**Background:** A wafer prealigner stands on four posts. This is the right front one, seen from above with the long side in front.

**Requirements**, in mm from the post's right face (x), front face (y) and the mounting face (z):
- Carry the deck at z = 65, with M5 screws from above at (17.5, 7) and (17.5, 26). The deck's corner radius is 9.
- Pass the host's M8 bolt at (24.5, 16.5).
- Set the prealigner's angle on a 5 m6 pin, up to 7 high, at (24.5, 4.5). Another post, 291 away along x, already fixes the position on a second pin.
- Take an M8 levelling screw at (9.5, 16.5), turned from above through the deck. It lifts by 1 at most, with 40 N.
- Take M4 cover screws at z = 38: in front at x = 26, on the right at y = 26.5.
- Stay within 35 of both outer faces.
- Cleanroom; 300 a year.

Two pins in two round holes would jam once their 291 mm spacing was off by more than the play. The other post fixes the position, so this one may only stop rotation. Its foot has a slot along x, 5.08 mm wide and 7.08 mm long. The width leaves about 0.07 mm of play on the pin, and the length takes up 1 mm of spacing error each way. The slot is 8 mm deep, and a 0.4 mm chamfer leads the pin in.

The M8 bolt passes through a 9 mm hole. With 0.5 mm free all round, the pins set the position and not the bolt.

The levelling screw needs thread only near the foot. The lowest 16 mm are threaded M8, two diameters, and above that a 12.5 mm bore lets the key down.

The post is a 34 mm square block of aluminium 6061-T6, sawn from plate, milled and black anodised. Its outer corner has the deck's 9 mm radius, so the two run flush.

CAD program (CadQuery, mm):

```python
"""Slotted post. The origin is the middle of its foot, and it is drawn half a turn round: the front face is at +Y, the right face at -X."""

import cadquery as cq

PITCH = {2: 0.4, 2.5: 0.45, 3: 0.5, 4: 0.7, 5: 0.8, 6: 1, 8: 1.25}
CLEAR = {2: 2.4, 2.5: 2.9, 3: 3.4, 4: 4.5, 5: 5.5, 8: 9}
EDGE = 0.4  # chamfer of machined edges that show
BASE_L, BASE_W, BASE_R = 340, 240, 9
POST = 34
POST_H = 65
POST_X, POST_Y = (BASE_L - POST) / 2, (BASE_W - POST) / 2
MOUNT_X, JACK_X, MOUNT_Y, JACK_BORE, JACK_L = 145.5, 160.5, 103.5, 12.5, 16
LOCATOR, LOCATOR_D, LOCATOR_SLIDE = (POST_X - MOUNT_X, 115.5 - POST_Y), 5, 2  # slot for the host's ISO 2338 pin
LOCATOR_DEPTH, LOCATOR_FIT = 8, LOCATOR_D + 0.08  # slides on the m6 pins with 0.05 to 0.1 of play; jacking by 1 takes 0.04 of it
DECK_SCREW_X = 152.5
DECK_SCREW_YS = (94, 113)
COVER_Z = 38
COVER_THREAD = 6.5
LONG_SCREW = 144
SHORT_SCREW = 93.5


def drill(plane, points, diameter, depth):
    """Holes into the face that the plane lies on."""
    return cq.Workplane(plane).pushPoints(points).circle(diameter / 2).extrude(-depth)


def tap(plane, points, size, depth):
    """Blind threads, drilled two pitches deeper."""
    core = drill(plane, points, size - PITCH[size], depth + 2 * PITCH[size])
    return core.union(drill(plane, points, size, depth))


def make_corner_post_left():
    top = cq.Plane.named("XY", origin=(0, 0, POST_H))
    back = cq.Plane.named("ZX", origin=(POST_X - LONG_SCREW, POST / 2, COVER_Z))
    left = cq.Plane.named("ZY", origin=(-POST / 2, SHORT_SCREW - POST_Y, COVER_Z))
    jack = [(POST_X - JACK_X, MOUNT_Y - POST_Y)]
    deck_screws = [(POST_X - DECK_SCREW_X, y - POST_Y) for y in DECK_SCREW_YS]
    return (
        cq.Workplane("XY")
        .box(POST, POST, POST_H, centered=(True, True, False))
        .edges("|Z and <X and >Y")
        .fillet(BASE_R)
        .faces("<Z or >Z")
        .edges()
        .chamfer(EDGE)
        .cut(drill(top, [(POST_X - MOUNT_X, MOUNT_Y - POST_Y)], CLEAR[8], POST_H))
        .cut(drill(top, jack, 8, POST_H))
        .cut(drill(top, jack, JACK_BORE, POST_H - JACK_L))
        .cut(tap(top, deck_screws, 5, 11))
        .cut(tap(back, [(0, 0)], 4, COVER_THREAD))
        .cut(tap(left, [(0, 0)], 4, COVER_THREAD))
    )


slot = (
    cq.Workplane("XY")
    .center(*LOCATOR)
    .slot2D(LOCATOR_SLIDE + LOCATOR_FIT, LOCATOR_FIT)
    .extrude(LOCATOR_DEPTH)
)
slot_mouth = cq.selectors.BoxSelector(
    (LOCATOR[0] - 5, LOCATOR[1] - 3, -1),
    (LOCATOR[0] + 5, LOCATOR[1] + 3, 1),
)

result = make_corner_post_left().cut(slot).faces("<Z").edges(slot_mouth).chamfer(EDGE)
```
